- Carries the slewing ring of a welding column on a 12 mm steel deck, which has a 190 mm hole on the slew axis.
- Fixed inner ring: bore 200 mm, with twelve M12 screws on a 230 mm circle, the first at 15°. They reach 16 mm below the ring.
- Tilting moment 2.8 kN m, in any direction.
- A stop screw turns with the column, 170 mm from the axis. It hangs 14 mm below the ring's seating face and must clear the deck.
- A loose stop ring, 16 mm thick, lies on the deck round the seat and partly under the slewing ring, with 143.3 mm inner radius. Its inward tooth reaches to 126.5 mm radius, is 20° wide and swings 7.4° each way about the 90° line.
- At each end of that swing the tooth meets a 14 x 14 mm rubber bar, 45° long, which the seat must back up.
- A 12 mm cable rises on the axis through an M20 x 1.5 gland.
- Water must not collect inside.
- One per machine, 60 a year.

Thickness comes first. The stop screw hangs 14 mm down and the ring's screws need 16 mm of thread, so the seat is 17 mm thick. That leaves the stop screw 3 mm over the deck, and the stop ring 1 mm under the slewing ring. The moment pulls the worst M12 with 4 x 2.8/(12 x 0.23) = 4.1 kN, which is light for that screw.

The disc is 286 mm across, just inside the stop ring. Between radius 126 and its rim, a 125° notch holds the tooth, its swing and both rubber bars; the notch's ends back up the bars.

It is laser cut from S235 and welded to the deck from below, round the deck's hole, as a bead at the rim would foul the stop ring and the bars. Then it is faced, drilled and tapped. Facing it earlier would let the weld's pull distort the bearing. The same facing leaves a spigot 3 mm high and 199.9 mm across, which centres the ring. The gland's thread is in the middle, with four 16 mm drain holes around it. The M12 holes are drilled on through the deck, since a tap that stopped at the deck would leave less than 16 mm of full thread.

CAD program (CadQuery, mm):

```python
"""Ring seat."""

import math
import cadquery as cq

LEAD_IN = 0.5
SEAT_D, SEAT_T, DRAIN_D, DRAIN_R = 286, 17, 16, 60
RING_BORE = 200
SPIGOT_H = 3
SEAT_SPIGOT = RING_BORE - 0.1
INNER_BOLT_R = 115
INNER_BOLTS = 12
OUTER_BOLT_R = 170
STOP_LUG_W = 20
STOP_TOOTH_R = 126
STOP_TOOTH = 10
STOP_SWING = math.degrees(math.asin((24 + STOP_LUG_W) / 2 / OUTER_BOLT_R))  # the stop screw pushes a lug on the stop ring; the swing gives back the width of that lug and of the screw's M16 head
SLEW_BUFFER_ARC = 45
NOTCH = STOP_TOOTH + STOP_SWING + SLEW_BUFFER_ARC


def polar(r, degrees):
    return r * math.cos(math.radians(degrees)), r * math.sin(math.radians(degrees))


# the stop ring's tooth swings here, between its buffers
notch = (
    cq.Workplane("XY")
    .polyline([(0, 0)] + [polar(SEAT_D, 90 + i * NOTCH) for i in (-1, 0, 1)])
    .close()
    .extrude(SEAT_T)
)

# A low pilot with a lead-in
spigot = (
    cq.Workplane("XY", origin=(0, 0, SEAT_T))
    .circle(SEAT_SPIGOT / 2)
    .extrude(SPIGOT_H)
    .faces(">Z")
    .edges()
    .chamfer(LEAD_IN)
)

seat = (
    cq.Workplane("XY")
    .circle(SEAT_D / 2)
    .extrude(SEAT_T)
    .cut(notch)
    .union(cq.Workplane("XY").circle(STOP_TOOTH_R).extrude(SEAT_T))
    .union(spigot)
    .faces(">Z")
    .workplane(origin=(0, 0, 0))
    .polarArray(DRAIN_R, 0, 360, 4)
    .hole(DRAIN_D)
    .faces(">Z")
    .workplane(origin=(0, 0, 0))
    .polarArray(INNER_BOLT_R, 15, 360, INNER_BOLTS)
    .hole(12)
    .faces(">Z")
    .workplane(origin=(0, 0, 0))
    .hole(20)
)

result = seat
```
